A Ø20 torch cable passes through the middle of a greased bevel gear in a robot's wrist. Keep the grease off the cable and the cable off the gear.

Distances are from the cable side of the wall between the two rooms, toward the gear.
- Wall, cast aluminium and fixed: bore Ø52 to 5.5, then a recess Ø54.
- Gear, steel and turning: front face at 11.1. Its bore narrows at 21° per side to Ø50 at 13, and stays Ø50 to 18.5.
- A turning hollow shaft, also Ø50 inside, starts at 19.

The gear turns up to 600°/s, one turn each way. The cable enters from the wall side, swings with the wrist and rubs at the entry; it gets warm at 350 A. The bore must leave the cable plenty of room. 300 pieces a year.

The part is a fixed tube: held in the wall at one end and sealed against the turning gear at the other. I turn it from 6061-T6 tube. In an aluminium wall it expands with its seat, so the press fit of 0.05 mm on Ø52 holds warm and cold.

A collar of Ø53.6 stops it in the recess and ends at 10, so the gear's face turns 1.1 mm away. Beyond it the tube is Ø49.8 and runs into the gear's bore, ending at 18, 1 mm before the shaft. An O-ring of 1.5 mm cord sits at 15 in a groove with a Ø47.5 floor. Its space is 1.25 mm, a squeeze of 17%, light enough for a running seal.

The bore is Ø44, which leaves 1.75 mm of wall under the groove and more than twice the cable's diameter inside. The entry is rounded at 3 mm, because the cable rubs there.

CAD program (build123d, mm):

```python
"""Gear shield. Pressed into the grease room's wall with sealant; its O-ring runs in the crown gear's bore.
z runs along the tube toward the gear, from the wrist's centre; the wall's cable side is at z = 9."""

import math
from collections import namedtuple
from build123d import *

def grid(wide, high, centre=(0, 0)):
    return [(centre[0] + u * wide / 2, centre[1] + v * high / 2) for u, v in ((-1, -1), (1, -1), (1, 1), (-1, 1))]


FLANGE_X = 142  # wrist centre to the tool flange
LEAD_IN = 0.5
SEAL_SLOPE = 20
LIP_LEAD_IN = 3.7
BUFFER = (20, 30, 24)
PILOT_PLAY = 0.04  # comes off a spigot
PLASTIC_PRESS = 0.08
GLAND = {1.5: (2, 1.15), 2: (2.7, 1.5)}  # width and depth for an O-ring's cord: a quarter squeezed, three quarters full
CLEAR = {3: 3.4, 4: 4.5, 5: 5.5, 6: 6.6, 8: 9, 10: 11}
Servo = namedtuple("Servo", "frame pilot pilot_l pcd m flange shaft shaft_l stack brake_d brake_l cap_d cap_l")
J1_MOTOR = Servo(120, 110, 4, 145, 8, 12, 22, 55, 150, 76, 8, 62, 38)  # 120 frame, 1.5 kW
SMALL_MOTOR = Servo(60, 50, 3, 70, 4, 8, 11, 26, 58, 0, 26, 0, 20)  # 60 frame, 200 W
Reducer = namedtuple("Reducer", "flange_d flange_t pcd count m body_d back front out_d out_z out_pcd out_count out_m bore in_d in_z pin pin_angle port", defaults=(0, 0, None))
J4_GEAR = Reducer(175, 14, 158, 12, 6, 140, 40, 28, 118, 34, 84, 8, 6, 56, 84, -58, 6, 0, (48, 90))  # hollow cycloidal, size 10
Spur = namedtuple("Spur", "module teeth face")
J1_WHEEL, J1_PINION = Spur(1.5, 102, 16), Spur(1.5, 34, 18)
J4_WHEEL, J4_PINION = Spur(1, 117, 12), Spur(1, 39, 13)
J1_WHEEL_HUB = (56, 68, 5)  # bore, screw circle, thread
J4_WHEEL_HUB = (62, 73, 4)
J1_PINION_HUB = (36, 46, 36, 5)  # hub, length over all, height of the set screw, its thread
J4_PINION_HUB = (24, 26, 21, 4)
DECK_Z = 146
TUBE_D, TUBE_BORE, TUBE_Z, TUBE_SPIGOT, TUBE_MOUTH = 48, 43, (DECK_Z, 301), 56, 5  # its lower mouth is a trumpet
TUBE_FLANGE = (80, 157, 161)
STOP_D = BUFFER[0]
STOP_Z = (185, 212)
STOP_FOOT = 153
STOP_HEAD = 24
STOP_SINK = (11, 203)
TUBE_HOLE = 54
TUBE_BUSH_BORE, TUBE_BUSH_MOUTH, TUBE_BUSH_Z = 42, 4, (302, 313)  # keeps the cables off the tube's steel mouth
GUIDE_D = 108
GUIDE_Y = -95
GUIDE_NECK = 82
HUB_FLOOR = -80
DRUM_Y = (-133, -257)
DRUM_WALL = 3
SPINDLE_D = 70
JOURNAL_D = 36
COLLAR = (42, -143)
BRACKET_T = 4
SPOOL = (300, 50.5, 103)
SPOOL_Y = -146
REEL_D, REEL_END, REEL_FLANGE = SPOOL[1] - 0.2, -240, (104, 70, 8)  # the spool's hub; flange: diameter, recess, thickness
FELT_D = 49
FELT_GAP = 3
KEEPER_D, KEEPER_BORE, SPOOL_FLOAT = 80, 32, 0.5
LID_NUT, SPINDLE_THREAD = (34, 24, 18, 28), 30  # lid nut: flange, thread, bore, length
CASE_X = 181
COLLAR_X, COLLAR_D = (221, 273), 192
SLEEVE_D, SLEEVE_BORE, SLEEVE_END, SLEEVE_FLANGE, SLEEVE_MOUTH = 55, 50, 318, (66, 6), 5
J4_BUSH_D, J4_BUSH_BORE, J4_BUSH_END, J4_BUSH_FLANGE = 60, 48, 327, (54, 2.5)  # turns with the forearm and its leads, and keeps them off the sleeve's tip; its flange lies behind the seal
J4_SEAL = (SLEEVE_D, 68, 8)
J4_FACE_RING = (69, 1.5)
BAND_L, BAND_LIP = 24, 4
WAY_X = 9
NOSE_D = 112
NOSE_X = (102, 122)
CROWN_HUB = (68, 43, 58, 28)  # diameter, its end, pilot on the shaft, the end of the shaft
CROWN_THREAD = (56, 34)  # the crown gear is the lock nut of both bearings: its thread, and where that ends
BALL_BEARING, ROLLER_BEARING = (60, 78, 10), (60, 90, 13)  # 6812; crossed roller 6013
FORK_BEARING, FORK_BEARING_Y = (45, 58, 7), 54  # 6809, inside the J6 reducer's screws
CAP_D = 78
CAP_FLANGE = (94, 62, 66)
SHIELD_D, SHIELD_COLLAR, SHIELD_HOLE, SHIELD_MOUTH = 52, (53.6, 14.5, 19), 44, 3  # the tube between the bevel gears and the torch cable; its collar lies between the wall and the crown gear
SHIELD_END, SHIELD_RING, SHIELD_RING_X, SHIELD_PRESS = 27, (47.5, 1.5), 24, 0.05  # aluminium in aluminium, so the press holds warm and cold
J6_BORE, J6_FLANGE = 50, (76, 134)
RETAINER_T = 7
RETAINER_BORE = 80
RED_X = 130
MOUNT_STEPS = [(90, 164), (80, 174), (68, 184)]
MOUNT_BORE = 48
HOLDER = (50, 192, 28, 208, 30)
TORCH_SHANK = 22
CENTRE = ((0, 0),)
CUT = Mode.SUBTRACT
WAYS = {"X": Vector(1, 0, 0), "Y": Vector(0, 1, 0), "Z": Vector(0, 0, 1)}


def level(axis, height):
    """The sketch plane across an axis."""
    return {"X": Plane.YZ.offset(height), "Y": Plane.XZ.offset(-height), "Z": Plane.XY.offset(height)}[axis]


def facing(axis, height, way=1, at=(0, 0)):
    """The place on a face whose z points that way along the axis."""
    plane = level(axis, height)
    return Plane(plane.from_local_coords(at), x_dir=plane.x_dir, z_dir=WAYS[axis] * way).location


def outline(corners):
    """A sketch through corners (u, v) or (u, v, radius)."""
    with BuildSketch() as sketch:
        points = [c[:2] for c in corners]
        anticlockwise = sum(a[0] * b[1] - a[1] * b[0] for a, b in zip(points, points[1:] + points[:1])) > 0
        add(Face(Wire.make_polygon(points if anticlockwise else points[::-1])))
        for u, v, radius in (c for c in corners if len(c) > 2):
            fillet(sketch.vertices().sort_by_distance((u, v, 0))[0], radius)
    return sketch.sketch


def turned(profile, axis="Z", at=CENTRE, mode=Mode.ADD):
    """Revolves a closed profile of (diameter, height) or (diameter, height, radius) at each place."""
    half = outline([(d / 2, *rest) for d, *rest in profile])
    solid = Solid.revolve(half.face().moved(Plane.XZ.location), 360, Axis.Z)
    add([solid.moved(facing(axis, 0, 1, place)) for place in at], mode=mode)


def taper_l(step):
    """The length of the cone that leads a seal up a step in diameter."""
    return round(step / 2 / math.tan(math.radians(SEAL_SLOPE)), 1)


def broken(profile, size=LEAD_IN):
    """The profile of a turned piece with its square outer corners chamfered."""
    points = [Vector(d / 2, z) for d, z in profile]
    sense = sum(a.cross(b).Z for a, b in zip(points, points[1:] + points[:1]))
    out = []
    for before, here, after in zip(points[-1:] + points, points, points[1:] + points[:1]):
        a, b = before - here, after - here
        sharp = here.X > 0 and b.cross(a).Z * sense > 0 and abs(a.dot(b)) < 1e-6 and min(a.length, b.length) > 2.5 * size
        out += [here + a.normalized() * size, here + b.normalized() * size] if sharp else [here]
    return [(round(2 * p.X, 3), round(p.Y, 3)) for p in out]


J4_FACE = COLLAR_X[1] + J4_GEAR.out_z
J4_SEAL_X = J4_FACE + GLAND[J4_FACE_RING[1]][1] + LEAD_IN + J4_SEAL[2]
J4_BUSH_X = J4_SEAL_X + J4_BUSH_FLANGE[1]
ROLLER_X = NOSE_X[1] - ROLLER_BEARING[2]


def wheel_profile(gear, hub):
    tip = gear.module * (gear.teeth + 2)
    return broken([(hub[0], 0), (tip, 0), (tip, gear.face), (hub[0], gear.face)], 0.3)


def pinion_profile(gear, hub, bore):
    tip = gear.module * (gear.teeth + 2)
    return broken([(bore, 0), (tip, 0), (tip, gear.face), (hub[0], gear.face), (hub[0], hub[1]), (bore, hub[1])], 0.3)


def belled(profile, mouth):
    """The profile with a radius for the chamfer at its mouth: from the face, to the bore, radius."""
    face, bore, radius = mouth
    return [(bore[0], face[1], radius) if corner == face else corner for corner in profile if corner != bore]


J6_SHAFT_D = ROLLER_BEARING[0]
BALL_X = CROWN_HUB[1]
DRUM_BACK = DRUM_Y[0] + BRACKET_T
CROWN_SEAT, CROWN_SEAT_X = CROWN_HUB[2] - 0.01, CROWN_THREAD[1] + 2
KEEPER_Z = (FELT_GAP - REEL_END, SPOOL[2] + SPOOL_FLOAT - SPOOL_Y, -DRUM_Y[1] - DRUM_WALL)  # its boss, its flange, its end
SPINDLE_END, REEL_BACK = KEEPER_Z[2] - 0.5, -SPOOL_Y - REEL_FLANGE[2]
MOUTHS = {
    "tube_bush": ((TUBE_BUSH_BORE + 2 * TUBE_BUSH_MOUTH, TUBE_BUSH_Z[1]), (TUBE_BUSH_BORE, TUBE_BUSH_Z[1] - TUBE_BUSH_MOUTH), TUBE_BUSH_MOUTH),
    "cable_tube": ((TUBE_BORE + 2 * TUBE_MOUTH, TUBE_Z[0]), (TUBE_BORE, TUBE_Z[0] + TUBE_MOUTH), TUBE_MOUTH),
    "gear_shield": ((SHIELD_HOLE + 2 * SHIELD_MOUTH, WAY_X), (SHIELD_HOLE, WAY_X + SHIELD_MOUTH), SHIELD_MOUTH),
    "j4_sleeve": ((SLEEVE_BORE + 2 * SLEEVE_MOUTH, CASE_X - SLEEVE_FLANGE[1]), (SLEEVE_BORE, CASE_X - SLEEVE_FLANGE[1] + SLEEVE_MOUTH), SLEEVE_MOUTH),
    "j4_bush": ((J4_BUSH_BORE + 2 * SLEEVE_MOUTH, J4_BUSH_END), (J4_BUSH_BORE, J4_BUSH_END - SLEEVE_MOUTH), SLEEVE_MOUTH),
}
PROFILES = {
    "cable_tube": broken([*MOUTHS["cable_tube"][1::-1], (TUBE_SPIGOT - PILOT_PLAY, TUBE_Z[0]), (TUBE_SPIGOT - PILOT_PLAY, TUBE_FLANGE[1]), (TUBE_FLANGE[0], TUBE_FLANGE[1]), (TUBE_FLANGE[0], TUBE_FLANGE[2]), (TUBE_D, TUBE_FLANGE[2]),
                          (TUBE_D, TUBE_Z[1] - taper_l(LIP_LEAD_IN)), (TUBE_D - LIP_LEAD_IN, TUBE_Z[1]), (TUBE_BORE + 0.4, TUBE_Z[1]), (TUBE_BORE, TUBE_Z[1] - 0.5)]),
    "tube_bush": broken([(TUBE_BUSH_BORE, TUBE_BUSH_Z[0]), *((TUBE_HOLE + PLASTIC_PRESS, z) for z in TUBE_BUSH_Z), *MOUTHS["tube_bush"][:2]], 0.4),
    "j1_stop": broken([(CLEAR[6], STOP_FOOT), (STOP_D - PILOT_PLAY, STOP_FOOT), (STOP_D - PILOT_PLAY, STOP_Z[0] - LEAD_IN), (STOP_D, STOP_Z[0]), (STOP_D, STOP_Z[0] + BUFFER[2]), (STOP_HEAD, STOP_Z[0] + BUFFER[2]), (STOP_HEAD, STOP_Z[1]),
                       (STOP_SINK[0], STOP_Z[1]), STOP_SINK, (CLEAR[6], STOP_SINK[1])]),
    "bearing_cap": broken([(FORK_BEARING[1] + 0.03, FORK_BEARING_Y), (CAP_D - PILOT_PLAY, FORK_BEARING_Y), (CAP_D - PILOT_PLAY, CAP_FLANGE[1]), CAP_FLANGE[:2], CAP_FLANGE[::2],
                           (FORK_BEARING[1] - 4, CAP_FLANGE[2]), (FORK_BEARING[1] - 4, CAP_FLANGE[1] - 0.5), (FORK_BEARING[1] + 0.03, CAP_FLANGE[1] - 0.5)]),
    "j1_wheel": wheel_profile(J1_WHEEL, J1_WHEEL_HUB),
    "j4_wheel": wheel_profile(J4_WHEEL, J4_WHEEL_HUB),
    "j1_pinion": pinion_profile(J1_PINION, J1_PINION_HUB, J1_MOTOR.shaft),
    "j4_pinion": pinion_profile(J4_PINION, J4_PINION_HUB, SMALL_MOTOR.shaft),
    # the drum's pieces stand along -y, so their heights are distances from the arm's middle plane
    "spindle": broken([(22.5, -HUB_FLOOR), (SPINDLE_D, -HUB_FLOOR), (SPINDLE_D, -DRUM_BACK), (COLLAR[0], -DRUM_BACK), (COLLAR[0], -COLLAR[1]), (JOURNAL_D, -COLLAR[1]), (JOURNAL_D, KEEPER_Z[0]), (KEEPER_BORE - 0.1, KEEPER_Z[0]),
                       (KEEPER_BORE - 0.1, SPINDLE_END), (LID_NUT[1], SPINDLE_END), (LID_NUT[1], SPINDLE_END - SPINDLE_THREAD), (22.5, SPINDLE_END - SPINDLE_THREAD)]),
    "spool_hub": broken([(REEL_FLANGE[1], REEL_BACK), (REEL_FLANGE[0], REEL_BACK), (REEL_FLANGE[0], -SPOOL_Y), (REEL_D, -SPOOL_Y), (REEL_D, -REEL_END), (JOURNAL_D + 0.2, -REEL_END), (JOURNAL_D + 0.2, -COLLAR[1]), (REEL_FLANGE[1], -COLLAR[1])]),
    "keeper": broken([(KEEPER_BORE, KEEPER_Z[0]), (FELT_D, KEEPER_Z[0]), (FELT_D, KEEPER_Z[1]), (KEEPER_D, KEEPER_Z[1]), (KEEPER_D, KEEPER_Z[2]), (KEEPER_BORE, KEEPER_Z[2])]),
    "loop_guide": broken([(SPINDLE_D + 0.4, -HUB_FLOOR), (GUIDE_NECK, -HUB_FLOOR), (GUIDE_NECK, -GUIDE_Y), (GUIDE_D, -GUIDE_Y), (GUIDE_D, -DRUM_BACK - 0.4), (SPINDLE_D + 0.4, -DRUM_BACK - 0.4)], 1),
    "lid_nut": broken([(LID_NUT[2], -DRUM_Y[1] - LID_NUT[3]), (LID_NUT[1], -DRUM_Y[1] - LID_NUT[3]), (LID_NUT[1], -DRUM_Y[1]), (LID_NUT[0], -DRUM_Y[1]), (LID_NUT[0], -DRUM_Y[1] + 3), (LID_NUT[2], -DRUM_Y[1] + 3)]),

    # these stand along x in the robot, and are turned about z here
    "j4_band": broken([(J4_GEAR.flange_d + 0.2, COLLAR_X[1] + 0.5), (COLLAR_D + 1, COLLAR_X[1] + 0.5), (COLLAR_D + 1, COLLAR_X[1] + BAND_L + 1), (J4_GEAR.flange_d - 3, COLLAR_X[1] + BAND_L + 1), (J4_GEAR.flange_d - 3, COLLAR_X[1] + J4_GEAR.flange_t + BAND_LIP),
                       (J4_GEAR.body_d + 4, COLLAR_X[1] + J4_GEAR.flange_t + BAND_LIP), (J4_GEAR.body_d + 4, COLLAR_X[1] + J4_GEAR.flange_t), (J4_GEAR.flange_d + 0.2, COLLAR_X[1] + J4_GEAR.flange_t)]),
    "j4_sleeve": broken([*MOUTHS["j4_sleeve"][1::-1], (SLEEVE_FLANGE[0], CASE_X - SLEEVE_FLANGE[1]), (SLEEVE_FLANGE[0], CASE_X), (SLEEVE_D, CASE_X), (SLEEVE_D, SLEEVE_END - taper_l(LIP_LEAD_IN)),
                         (SLEEVE_D - LIP_LEAD_IN, SLEEVE_END), (SLEEVE_BORE + 0.6, SLEEVE_END), (SLEEVE_BORE, SLEEVE_END - 0.8)]),
    "j4_bush": broken([(J4_BUSH_FLANGE[0], J4_SEAL_X), (J4_SEAL[1] - 0.2, J4_SEAL_X), (J4_SEAL[1] - 0.2, J4_BUSH_X), (J4_BUSH_D - 0.2, J4_BUSH_X), (J4_BUSH_D - 0.2, J4_BUSH_END), *MOUTHS["j4_bush"][:2],
                       (J4_BUSH_BORE, SLEEVE_END + 3.5), (SLEEVE_BORE + 1, SLEEVE_END + 1), (J4_BUSH_FLANGE[0], SLEEVE_END + 1)], 0.3),
    "gear_shield": broken([*MOUTHS["gear_shield"][1::-1], (SHIELD_D + SHIELD_PRESS, WAY_X), (SHIELD_D + SHIELD_PRESS, SHIELD_COLLAR[1]), SHIELD_COLLAR[:2], SHIELD_COLLAR[::2], (J6_BORE - 0.2, SHIELD_COLLAR[2]),
                           (J6_BORE - 0.2, SHIELD_END), (SHIELD_HOLE + 2, SHIELD_END), (SHIELD_HOLE, SHIELD_END - 2)], 0.4),
    "j6_shaft": broken([(J6_BORE, CROWN_HUB[3]), (CROWN_THREAD[0], CROWN_HUB[3]), (CROWN_THREAD[0], CROWN_SEAT_X), (CROWN_SEAT, CROWN_SEAT_X), (CROWN_SEAT, BALL_X + 0.5), (J6_SHAFT_D, BALL_X + 0.5), (J6_SHAFT_D, NOSE_X[1]), (69, NOSE_X[1]), (69, NOSE_X[1] + 1), (J6_FLANGE[0] - PILOT_PLAY, NOSE_X[1] + 1), (J6_FLANGE[0] - PILOT_PLAY, J6_FLANGE[1]), (J6_BORE, J6_FLANGE[1])]),
    "j6_spacer": broken([(J6_SHAFT_D + 0.2, BALL_X + BALL_BEARING[2]), (65.5, BALL_X + BALL_BEARING[2]), (65.5, ROLLER_X), (J6_SHAFT_D + 0.2, ROLLER_X)]),
    "retainer": broken([(RETAINER_BORE, NOSE_X[1]), (NOSE_D, NOSE_X[1]), (NOSE_D, NOSE_X[1] + RETAINER_T), (RETAINER_BORE, NOSE_X[1] + RETAINER_T)]),
    "tool_flange": broken([(J6_FLANGE[0], RED_X), (NOSE_D, RED_X), (NOSE_D, FLANGE_X), (J6_BORE, FLANGE_X), (J6_BORE, J6_FLANGE[1]), (J6_FLANGE[0], J6_FLANGE[1])]),
    "torch_mount": broken([(MOUNT_BORE - 4, FLANGE_X - 4), (J6_BORE - 0.1, FLANGE_X - 4), (J6_BORE - 0.1, FLANGE_X), *((d, x) for (d, end), start in zip(MOUNT_STEPS, [FLANGE_X] + [s[1] for s in MOUNT_STEPS]) for x in (start, end)),
                           (HOLDER[4], MOUNT_STEPS[-1][1]), (HOLDER[4], MOUNT_STEPS[-1][1] - 14), (MOUNT_BORE - 4, MOUNT_STEPS[-1][1] - 14)], 0.8),
    "torch_holder": broken([(TORCH_SHANK, MOUNT_STEPS[-1][1] - 12), (HOLDER[4] - PILOT_PLAY, MOUNT_STEPS[-1][1] - 12), (HOLDER[4] - PILOT_PLAY, MOUNT_STEPS[-1][1]), (HOLDER[0], MOUNT_STEPS[-1][1]), (HOLDER[0], HOLDER[1]), (HOLDER[2] + 3, HOLDER[1]),
                            (HOLDER[2] + 3, HOLDER[3] - 5), (HOLDER[2] - 2, HOLDER[3]), (TORCH_SHANK, HOLDER[3])]),
}

wide = GLAND[SHIELD_RING[1]][0]
with BuildPart() as shield:
    turned(belled(PROFILES["gear_shield"], MOUTHS["gear_shield"]))
    turned(grid(4, wide, (SHIELD_RING[0] + 2, SHIELD_RING_X)), mode=CUT)

result = shield.part
```
